As air pressure changes in flight, a wafer box breathes through two filter vents in its door. Each needs a guard to clamp and protect its filter, so 400,000 a year. Heights run outward from the vent's floor.

- The floor is open between eight spokes, 2.2 mm wide, from 9 to 29.6 mm across. On it lie a 37 x 0.2 mm membrane and, on the membrane's edge, a 32 x 2 O-ring, to be squeezed to 1.55 mm. Their bore is 37.4 mm.
- A ledge at 1.75 surrounds them. Two opposite notches in it, in line with spokes, are 4.4 wide, 1.4 deep and 42 over their ends. The thread above is 42.4 mm inside.
- A screwed cap presses from outside with a rim 38.8 mm inside, which ends at 3.55.

Turning the cap must not drag the ring round. Each vent passes 0.23 litre a minute. Washed in pure water; -20 to 60 °C; no metal.

The cap turns as it tightens, but the O-ring must be pressed straight down on the membrane. So the guard is a disc with two keys, 4 mm wide and 1.2 mm deep, that drop into the ledge's notches. The cap slides on the guard, and the guard stays still.

The disc is 41.6 mm across, to pass the thread, and 1.8 mm thick, to fill the height between ledge and cap. Its rim lands on the ledge, which stops the squeeze at 1.55 mm however hard the cap is turned. A 32 mm boss below it keeps the ring from moving inward and ends 0.3 mm above the membrane, so the membrane is free but cannot bulge far.

Eight openings repeat those in the vent's floor. The keys hold the spokes in line with the floor's, which keeps about 4.3 cm² open.

It is injection moulded in polycarbonate, which stays tough at -20 °C. Boss, keys and openings all lie along the axis, so a plain two-part mould forms them. But without draft the openings, 3.05 mm deep, would grip the mould's cores. So all these walls and the disc's edge have 1° of draft, which moves them by 0.05 mm at most. One half of the mould forms them all: boss, keys and disc narrow towards the membrane, and the openings narrow outward.

CAD program (build123d, mm):

```python
"""Filter guard. Two keys keep it still while the cap turns on it, so that it squeezes the O-ring straight onto the membrane.
z = 0 is the disc's underside, which lands on the ledge 1.75 mm above the vent's floor; z points outward."""

from build123d import *

DRAFT = 1  # the guard leaves its mould outward: disc, boss and keys widen that way, and the openings narrow
DOOR_RIB_T = 2
RING_D = 32
RING_ROOM = 1.55
GUARD_D = 41.6
GUARD_T = 1.8
GUARD_KEY = (1.2, 4)


def vent_windows():
    """Eight openings between spokes that back the membrane."""
    with BuildSketch() as windows:
        Circle(RING_D / 2 - 1.2)
        Circle(4.5, mode=Mode.SUBTRACT)
        with PolarLocations(0, 4, angular_range=180):
            Rectangle(RING_D, DOOR_RIB_T + 0.2, mode=Mode.SUBTRACT)
    return windows.sketch


key, key_w = GUARD_KEY
with BuildPart() as guard:
    for top, radius, height in ((GUARD_T, GUARD_D / 2, GUARD_T), (0, RING_D / 2, RING_ROOM - 0.3)):  # disc and boss
        with BuildSketch(Plane.XY.offset(top)):
            Circle(radius)
        extrude(amount=-height, taper=DRAFT)
    with BuildSketch():
        with GridLocations(GUARD_D - key - 0.4, 0, 2, 1):
            Rectangle(key, key_w)
    extrude(amount=-key, taper=DRAFT)
    with BuildSketch(Plane.XY.offset(0.3 - RING_ROOM)):  # full size at the boss's end
        add(vent_windows())
    extrude(amount=RING_ROOM + GUARD_T, taper=DRAFT, mode=Mode.SUBTRACT)

result = guard.part
```
